The electrical cabinet of a laser cutting machine has two front doors. Each has a flat back sheet; this part is the raised, coloured front below a recessed white band.

Datum: middle of the door's width, front surface y = 0 (positive inward), lower edge of the door z = 0.

- Back sheet: 895.5 wide, front face at y = 25. This part is joined to it.
- The white band begins at z = 182.
- The door turns on an upright 6 mm pin at y = 12, at x = 417.75 on the right door and -417.75 on the left one. A plastic bush, 8 outside with a flange below, sits between pin and part.
- The neighbouring post stands 33 from the pin's axis, and the door must swing past it.
- The door has to feel stiff when pulled at its free edge.
- 120 a year, half for each door.

The part must fill a step of 25 mm and stiffen a thin door. A channel does both: 2 mm DC01, laser-cut and folded, with its two flanges welded to the back sheet. Together they make a box, which resists twisting far better than a flat sheet.

The face is 182 high and 895.5 long, the full width of the back. The flanges are 25 deep and end on the back sheet. The lower one also carries the hinge: an 8 mm hole at y = 12 takes the bush, clear of the fold, whose inside radius ends at y = 4.

The hole is made at both ends, at x = ±417.75, so one piece fits either door. From the pin to the panel's front corner is √(30² + 12²) = 32.3 mm, so the corner passes the post with 0.7 to spare. That is little, and the hole is reamed so that the bush sits without play.

CAD program (CadQuery, mm):

```python
"""Lower panel."""

import cadquery as cq

SHEET = 2
BEND_R = 2
BLUE_HALF = 900
BAND_Z0 = 416
BAND_SET = 25
SILL_Z = 231
GAP = 3
PANEL_L = BLUE_HALF - 1.5 * GAP
DOOR_Z0 = SILL_Z + GAP
PANEL_X = GAP / 2 + PANEL_L / 2
PIVOT_X = 867
PIVOT_Y = 12
BUSH_D = 8
SIDES = (-1, 1)
BASE = (True, False, False)


def front_panel(height, bush_z):
    """It fits either door, and so has a bush's hole at each end."""
    inside = (
        cq.Workplane("XY", origin=(0, SHEET, SHEET))
        .box(PANEL_L, BAND_SET - SHEET, height - 2 * SHEET, centered=BASE)
        .edges("|X and <Y")
        .fillet(BEND_R)
    )
    bushes = (
        cq.Workplane("XY", origin=(0, 0, bush_z))
        .pushPoints([(s * (PIVOT_X - PANEL_X), PIVOT_Y) for s in SIDES])
        .circle(BUSH_D / 2)
        .extrude(SHEET)
    )
    return (
        cq.Workplane("XY")
        .box(PANEL_L, BAND_SET, height, centered=BASE)
        .edges("|X and <Y")
        .fillet(BEND_R + SHEET)
        .cut(inside)
        .cut(bushes)
    )


result = front_panel(BAND_Z0 - DOOR_Z0, 0)
```
